Small folding tools turn on this barrel at the rear end of a pocket-tool handle. It also ties the handle's two cover plates together.

Datum is the seat under its head:
- cover plate, 0 to 1.21 mm, 5.1 mm round hole
- handle wall, 4.25 to 5.46
- tools and washers, to 14.71
- second wall, to 15.92
- second cover plate, 18.96 to 20.17

The 3.04 mm between each plate and its wall is filled by a spacer in one handle, and by a wrench cheek with washers and a shim in the other. The wall holes are 5.0 mm with a flat 2.125 mm from the axis; so are those of the washers that must stay still between the tools. An M3 screw, 6 mm under its head, lands on the second plate and sets the side play. Windows in the plates begin 4 mm from the axis.

A locked tool can press on the barrel with 540 N near the middle of the handle. Expect rain. We build 50,000 products a year with two barrels each.

The barrel has to stay still while tools turn on it and while its screw is tightened. A flat 2.1 mm from the axis runs the full length of the shank and keys it to both walls and to the washers. It leaves 0.6 mm of metal outside the M3 thread.

The shank is 4.95 mm, for 5.0 mm holes. As a beam between the walls it sees 540 x 10.5 / 4 = 1.4 Nm. With the flat its modulus is about 11 mm3, so the stress is about 130 MPa, and 304 stainless is enough. I cold head it with the flat, then drill, tap and passivate it.

It is 19.47 mm long, 0.7 mm short of the stack, so the screw closes on the plate and not on the barrel. The head is 6.4 mm across and stays on the solid land inside the plate's windows. Its T10 recess is 1 mm deep in a 1.9 mm head.

The model, in CadQuery:

```python
"""Rear barrel."""

from math import cos, radians, sin
import cadquery as cq

SHEET = 1.21
SHORT_T = 1.9
WASHER_T = 0.3
SPACER_T = 3.04
STACK, SIDE_PLAY = 2 * SHORT_T + 2.5 * WASHER_T, 0.15  # the tools and washers slide in with play, which the screw takes up
INNER = STACK + SIDE_PLAY / 2
WALL = INNER + SHEET
PLATE = WALL + SPACER_T
FACE = PLATE + SHEET
BARREL_D = 4.95
KEY_FLAT = 2.1  # from the rear barrel's axis to its flat, which keys it to the walls, and the washers to it
THREAD = 3
THREAD_DEPTH = 7
BARREL_GAP, BARREL_CHAMFER = 0.7, 0.15  # even a long barrel in a thin stack ends short of its screw's head, which so sets the side play
REAR_BARREL_L = 2 * FACE - BARREL_GAP
REAR_HEAD = (6.4, 4.8, 1.9, 1)
T10 = (2.8, 1)


def six_lobe(across):
    return [(across / 2 * r * cos(radians(60 * k + a)), across / 2 * r * sin(radians(60 * k + a))) for k in range(6) for a, r in ((-9, 1), (9, 1), (21, 0.74), (39, 0.74))]


def headed_profile(head, shank, length, lead=0.3):
    across, top, height, rim = head
    return [(0, -length), (shank / 2 - lead, -length), (shank / 2, lead - length), (shank / 2, 0), (across / 2, 0), (across / 2, rim), (top / 2, height), (0, height)]


def headed(head, shank, length, recess):
    """A barrel: the head stands on z = 0."""
    socket = cq.Workplane("XY", origin=(0, 0, head[2])).polyline(six_lobe(recess[0])).close().extrude(-recess[1])
    return (
        cq.Workplane("XZ")
        .polyline(headed_profile(head, shank, length, BARREL_CHAMFER))
        .close()
        .revolve(360, (0, 0), (0, 1))
        .cut(socket)
        .faces("<Z")
        .workplane(origin=(0, 0, 0))
        .hole(THREAD, THREAD_DEPTH)
        .faces("<Z")
        .workplane(origin=(0, 0, 0))
        .hole(THREAD - 0.5, THREAD_DEPTH + 1.5)
    )


key = cq.Workplane("XY", origin=(0, KEY_FLAT, 0)).box(BARREL_D, 1, REAR_BARREL_L, centered=(True, False, False)).translate((0, 0, -REAR_BARREL_L))
barrel = headed(REAR_HEAD, BARREL_D, REAR_BARREL_L, T10).cut(key)

result = barrel
```
